- 120 a year, two per machine.
- Job: reach under a wafer prober and hold a levelling foot there, to steady the manipulator that stands beside it.
- Datum: x outward from the manipulator's centre line, y = 0 on the part's middle, z = 0 on the base plate's underside, 90 mm above the floor.
- Base plate: edge at x = 155; M12 threads at x 30 and 125, y ±28.
- Foot: M16 stud at x = 375. Its hexagon tops out at 38 mm above the floor. It winds up 12 mm, with an 8 mm lock nut above it.
- Ties to the prober: M12 at x 412, y ±35.
- Free floor ends at x = 480. At one place a tube under the base begins at y = 53.
- Load: 4 kN upward at the foot.

The foot's parts and travel take 58 of the 90 mm, so up to 32 mm is free for the bar. A standard 101.6 × 31.75 mm flat fills that almost fully and needs no shaping.

The foot acts 220 mm outside the base's edge: 4 kN × 0.22 m = 0.88 kN m. On this section that is about 52 MPa, well within S235. A 14 mm bar would reach 265 MPa and yield.

The bar is sawn to 420 mm, drilled and tapped. It runs from x = 10 to x = 430, which leaves metal round the tie holes. The screws come from below, in 20 mm counterbores 12.4 mm deep. Their heads stay inside the bar, and 19.35 mm of steel remains under them. The pattern is symmetrical in y, so one part serves both places. Powder coat protects it.

The part in CadQuery (millimetres):

```python
"""Black outrigger. Outward is -x here: the brief's x with its sign changed."""

import cadquery as cq

CLEAR = {3: 3.4, 4: 4.5, 5: 5.5, 6: 6.6, 8: 9, 10: 11, 12: 13.5, 16: 17.5, 20: 22}  # ISO 273 clearance holes
LEG_W, LEG_ROOT, LEG_BOLT_XS = 101.6, 10, (30, 125)
BLACK_TIP, BLACK_FOOT, BLACK_H, BLACK_BOLT_Y, BLACK_SINK = 430, 375, 31.75, 28, 12.4
BLACK_TIES = [(-412, s * 35) for s in (-1, 1)]

BLACK_HOLES = [(-x, s * BLACK_BOLT_Y) for x in LEG_BOLT_XS for s in (-1, 1)]

result = (
    cq.Workplane("XY")
    .moveTo(-(BLACK_TIP + LEG_ROOT) / 2, 0)
    .rect(BLACK_TIP - LEG_ROOT, LEG_W)
    .extrude(-BLACK_H)
    .pushPoints(BLACK_HOLES + BLACK_TIES)
    .hole(CLEAR[12])
    .pushPoints([(-BLACK_FOOT, 0)])
    .hole(16)
    .copyWorkplane(cq.Workplane("XY", origin=(0, 0, -BLACK_H)))
    .pushPoints(BLACK_HOLES)
    .circle(20 / 2)
    .cutBlind(BLACK_SINK)
)
```
